This arm carries one drive wheel of an indoor delivery robot and lets it swing 8.5 degrees each way. Datum: pivot height, directly under the wheel axle, x forward.

- Pivot at x 105: a 10 mm pin in two flanged bushes, 12 mm outside, flanges 1 mm thick, between fork cheeks 32.6 mm apart. The fork's web is 21 mm above the pivot.
- The axle's block stands on the arm at height +12, with M6 screws from below at x ±16.
- A cross bar meets the inner flank with M6 screws at x 38 and 62, height 0.
- A spring seat, 34 mm across with a pin 7.9 mm thick and 6 mm long, stands at x −55, height +12.

A sill shock lifts the tyre with 800 N, 64 mm outboard of the arm's middle, while the spring end meets a stop. The floor is 38 mm below the datum. We need 4,000 a year.

All the joints lie on straight faces, so a length of flat bar does the job. I saw it from 30 x 24 mm 6061-T6, 193 mm long, drill it and anodise it. Stock flats are 20 or 25 mm thick, so this bar is extruded to size with its 1 mm corners: 4,000 arms take about 770 m, or 1.5 t a year, enough for a plain die of its own.

The width follows from the fork: 30 mm plus two 1 mm flanges leaves 0.6 mm of the 32.6 mm. The height puts the top face at +12 and the pivot in mid-height.

With 800 N at the axle the pivot carries 800 × 55/160 = 275 N. At the screw hole at x 16 that bends the arm with 275 × 89 = 24.5 N m. The section left beside the 6.6 mm hole has 2,246 mm³, so the stress is 11 MPa. The tyre's offset twists the arm with 51 N m, about 13 MPa. Both are low, so the arm stays stiff and needs no ribs or pockets.

The 12 mm bush seat goes straight through, so one reamer pass lines up both bushes. Small countersinks lead them in. The seat's pin hole is 8 mm deep, 2 mm more than the pin.

The part in build123d (millimetres):

```python
"""Swing arm. Its origin lies on the underside, below the axle."""

from build123d import *

SIDES = (1, -1)  # left, right
CLEAR = {3: 3.4, 4: 4.5, 5: 5.5, 6: 6.6, 8: 9}  # clearance hole for each metric screw
SWING_W = 30
SWING_H = 24
SWING_X = (-75, 118)
PIVOT_X = 105
BUSH_D = 12
CROSS_X = 50
CROSS_SCREW = 12
CAP_SCREW = 16
SPRING_X = -55
SEAT_PIN = 8

with BuildPart() as arm:
    with BuildSketch(Plane.YZ.offset(SWING_X[0])):
        RectangleRounded(SWING_W, SWING_H, 1, align=(Align.CENTER, Align.MIN))
    extrude(amount=SWING_X[1] - SWING_X[0])
    with Locations(*[Plane((PIVOT_X, s * SWING_W / 2, SWING_H / 2), z_dir=(0, s, 0)) for s in SIDES]):
        CounterSinkHole(BUSH_D / 2, BUSH_D / 2 + 0.5, SWING_W / 2, 90)
    with GridLocations(2 * CAP_SCREW, 0, 2, 1):
        Hole(CLEAR[6] / 2)
    with Locations(*[Plane.XZ * Location((CROSS_X + s * CROSS_SCREW, SWING_H / 2)) for s in SIDES]):
        Hole(CLEAR[6] / 2)
    with Locations((SPRING_X, 0, SWING_H)):
        Hole(SEAT_PIN / 2, 8)

result = arm.part
```
